Two side plates, left and right, carry a tilting camera housing at the nose of a quadcopter. 40,000 a year in all, and mould money is short.

Datum: the axis of the post that carries the plate, 16.4 mm below the upper deck.
- The post is hexagonal, 5.5 mm across flats. The decks are 34 mm apart. An O-ring with a 1.5 mm cord lies round the post's foot, to be squeezed by a fifth.
- The housing's side is 3.6 mm inboard of the axis.
- It pivots on an M2 screw 21 mm ahead, at the datum's height.
- A second screw, 2.2 mm thick, sits in the housing 28 mm from the pivot. It swings from 15 degrees below level to 15 above. The plate must let it clamp anywhere and stop it at both ends.
- The housing's rear edge sweeps to 6.3 mm ahead of the axis.
- Landing load: about 5 N a plate.

Left and right could cost two moulds. I make the plate symmetrical about mid-height, so one shape turned over serves both sides.

A sleeve slides over the post and needs no screws of its own. It is 32.8 mm long, which leaves 1.2 mm for the O-ring. The ring pushes it up against the deck and takes out the play. The sleeve is 10.4 mm across, so its front stays 1.1 mm behind the housing's sweep. Its bore is 6.55 mm in the middle and widens to both ends, so that two slides can draw out.

The plate is 3.5 mm thick, which leaves 0.1 mm to the housing; the screws pull that shut. A 2.5 mm slot on a 28 mm radius spans 30 degrees, and its ends are the stops. Some 2 mm of plate remains ahead of it. Glass-filled nylon keeps the clamped faces stiff. A 4 mm blend joins sleeve and plate, where the load turns the corner.

CAD program (build123d, mm):

```python
"""Camera cheek. About its standoff, at half height; turned over, it serves the other side."""

from math import radians, tan
from build123d import *

DRAFT = 1
STANDOFF_L = 34
SLEEVE_GAP = 1.2
SLEEVE_L = STANDOFF_L - SLEEVE_GAP
SLEEVE_BORE, SLEEVE_LEAD_IN = 6.55, 0.3  # 0.2 over the corners of a standoff
NOSE_POST = (16.7, -90)
PIVOT_Y = -111
TILT = 30
PIVOT_HOLE = 2.2  # for the M2 side screws of the camera
CLAMP_R = 28
CHEEK_SLOT = 2.5
CHEEK_T, CHEEK_FRONT, CHEEK_NOSE_H, CHEEK_R = 3.5, -142.5, 22, 2.5
CHEEK_SLEEVE_D, CHEEK_BLEND, CHEEK_EDGE = 10.4, 4, 0.8


def rounded(corners):
    """A flat outline through corners (x, y, radius)."""
    if sum(a[0] * b[1] - a[1] * b[0] for a, b in zip(corners, corners[1:] + corners[:1])) < 0:
        corners = corners[::-1]
    with BuildSketch() as outline:
        Polygon(*[c[:2] for c in corners], align=None)
        for x, y, r in corners:
            if r:
                fillet(outline.vertices().sort_by_distance((x, y, 0))[0], r)
    return outline.sketch


half, nose, pivot = SLEEVE_L / 2, CHEEK_FRONT - NOSE_POST[1], PIVOT_Y - NOSE_POST[1]
shoulder, slope = -CHEEK_SLEEVE_D, tan(radians(DRAFT / 2))
side = [(0, 0.3 - half, 0), (0, half - 0.3, 0), (shoulder, half - 0.3, 10), (nose, CHEEK_NOSE_H / 2, CHEEK_R),
        (nose, -CHEEK_NOSE_H / 2, CHEEK_R), (shoulder, 0.3 - half, 10)]
with BuildPart() as cheek:
    extrude(Plane.YZ * rounded(side), -CHEEK_T, taper=DRAFT)
    fillet(cheek.edges().group_by(Axis.X)[0].sort_by(Axis.Y)[:-1], CHEEK_EDGE)
    with BuildSketch(Plane.YZ):
        with Locations((pivot, 0)):
            Circle(PIVOT_HOLE / 2)
        with BuildLine(mode=Mode.PRIVATE) as swing:
            CenterArc((pivot, 0), CLAMP_R, 180 - TILT / 2, TILT)
        SlotArc(swing.edge(), CHEEK_SLOT)
    extrude(amount=-CHEEK_T, taper=-DRAFT / 2, mode=Mode.SUBTRACT)
    Cylinder(CHEEK_SLEEVE_D / 2, SLEEVE_L)
    with BuildSketch() as blend:  # from the sleeve into the outer face
        Circle(CHEEK_SLEEVE_D / 2)
        Polygon((-1, 0), (-1, shoulder), (0, shoulder), (0, 0), align=None)
        fillet(blend.vertices().sort_by_distance((0, shoulder / 2, 0))[0], CHEEK_BLEND)
    extrude(amount=half - 0.6, both=True)
    with BuildSketch(Plane.XZ):
        mouth = [(SLEEVE_BORE / 2 + half * slope, half - SLEEVE_LEAD_IN), (SLEEVE_BORE / 2 + half * slope + SLEEVE_LEAD_IN, half), (0, half)]
        Polygon(*[(r, -z) for r, z in mouth[::-1]], (SLEEVE_BORE / 2, 0), *mouth, align=None)
    revolve(axis=Axis.Z, mode=Mode.SUBTRACT)

result = cheek.part
```
